This plate closes the service window in the back of a robot's base and carries everything that plugs in there. It comes off whenever the motor behind it is changed. Positions are (right, up) in mm from its centre, seen from outside.
- Window 108 × 165, centred at (0, 0.5), in a flat face 187 high, which narrows from 143 wide at the bottom to about 135 at the top, with a rubber gasket between. M4 threads in that face at (±60, ±27) and (±60, ±81).
- Two bulkhead connectors centred at (±32, −27), upright: openings 35 × 86, each held by four M4 screws on 32 × 103.
- Inside: two battery clips on M3 screws at (−14, 53) and (−30, 53); a circuit board on M3 spacers at (10, 69) and (44, 41); an M4 earth screw at (0, −74).
- It takes the push and pull of the plugs, and must conduct to earth.
- Dust and oil mist. 500 a year.

Everything here is flat, so one laser-cut sheet does it, with the threads tapped in a jig afterwards. S235 steel, zinc plated, gives the earth screw a conducting face.

The outline is 132 × 182 mm with 6 mm corners. That laps the window by 12 mm at the sides and at least 8 at top and bottom, enough for the gasket, and stays inside the base's face.

Thickness follows from the threads. At 4 mm an M4 has 4 / 0.7 = 5.7 turns and an M3 has 8, so connectors, clips, board and earth screw need no loose nuts behind the plate. The eight fixing holes are 4.5 mm clearance. Between the two openings 29 mm of plate remains, which keeps it stiff when a plug is pulled.

CAD program (build123d, mm):

```python
"""Connector plate."""

from types import SimpleNamespace as Sizes
from build123d import *

X = Vector(1, 0, 0)
Y = Vector(0, 1, 0)
Z = Vector(0, 0, 1)
PITCH = {3: 0.5, 4: 0.7, 5: 0.8, 6: 1, 8: 1.25, 12: 1.75, 16: 2}
CLEAR = {3: 3.4, 4: 4.5, 5: 5.5, 6: 6.6, 8: 9, 12: 13.5, 16: 17.5}
PANEL = Sizes(wide=132, high=182, t=4, z=94, screws=[(y, z) for y in (-60, 60) for z in (-81, -27, 27, 81)])
HAN = Sizes(long=113, wide=43, high=29, flange=4, body=93, cut=(35, 86), inside=18, levers=57, holes=(32, 103), at=[(-32, -27), (32, -27)])  # size 16B bulkhead housing
CELL = Sizes(d=14.5, long=50.5, at=[(-22, 41), (-22, 65)], clip=8)  # ER14505; clip: from its middle
BOARD = Sizes(long=42, wide=36, t=1.6, at=(27, 55), holes=[(-17, -14), (17, 14)], stand=8, cells=[(-10, 11), (-10, 1)], out=(15, 3), pitch=2.5, header=7)
CLIP_CELL = Sizes(bore=CELL.d, band=1, wide=9, offset=12, screw=3)
BASE_CLIP = Vector(0, 72, 142)
EARTH = Sizes(plate=(0, -74), base=Vector(0, -72, BASE_CLIP.Z), sleeve=(55, -8), arm=(346, 42), elbow=(-27, 27), forearm=(378, 25), thread=4, t=0.8, washer=0.5, long=14, barrel=4, wide_barrel=6)


def facing(at, way, across=None):
    return Plane(at, x_dir=across or (X if abs(way.X) < 0.9 else Y), z_dir=way)


def on(plane, points, z=0):
    return [plane.from_local_coords((u, v, z)) for u, v in points]


def square(a, b):
    return [(u * a / 2, v * b / 2) for u in (-1, 1) for v in (-1, 1)]


def polygon(points, radius=0):
    face = Face(Wire.make_polygon(points))
    return face.fillet_2d(radius, face.vertices()) if radius else face


def half_section(points):
    """The face that a turned shape is revolved from; its points are (diameter, z)."""
    return polygon([(d / 2, 0, z) for d, z in points])


CUTS = []


def machine(kind, tools, way, **sizes):
    add(tools, mode=Mode.SUBTRACT)
    CUTS.append(Sizes(kind=kind, way=way, **sizes))


def stepped(spots, way, steps, above=0):
    """Round cutters of (diameter, depth) steps."""
    tool = Solid.revolve(half_section([(0, above), (steps[0][0], above), *((d, -z) for d, z in steps), (0, -steps[-1][1])]), 360, Axis.Z)
    return [Location(facing(spot, way)) * tool for spot in spots]


def tapped(spots, way, thread, depth, through=False, above=0, run_out=2.5):
    """In a blind hole the drill goes deeper than the tap by the run-out, in pitches."""
    core, depth = thread - PITCH[thread], depth + 2 * PITCH[thread] * through
    drill = depth + (1.6 if through else run_out) * PITCH[thread]
    machine("tap", stepped(spots, way, [(thread, depth), (core, depth), (core, drill)], above), way, spots=spots, d=thread, depth=depth, core=core, drill=drill, above=above)


def flat(points, z=0):
    return on(Plane.XY, points, z)


def han_screws():
    return [(x + u, y + v) for x, y in HAN.at for u, v in square(*HAN.holes)]


def cell_screws():
    return [(x + side * CELL.clip, y + side * CLIP_CELL.offset) for (x, y), side in zip(CELL.at, (1, -1))]


def board_screws():
    return [(BOARD.at[0] + u, BOARD.at[1] - v) for u, v in BOARD.holes]


with BuildPart() as plate:
    with BuildSketch():
        RectangleRounded(PANEL.wide, PANEL.high, 6)
        with Locations(PANEL.screws):
            Circle(CLEAR[4] / 2, mode=Mode.SUBTRACT)
        with Locations(HAN.at):
            RectangleRounded(*HAN.cut, 2, mode=Mode.SUBTRACT)
    extrude(amount=PANEL.t)
    tapped(flat([*han_screws(), EARTH.plate], PANEL.t), Z, 4, PANEL.t, through=True)
    tapped(flat(cell_screws() + board_screws(), PANEL.t), Z, 3, PANEL.t, through=True)

result = plate.part
```
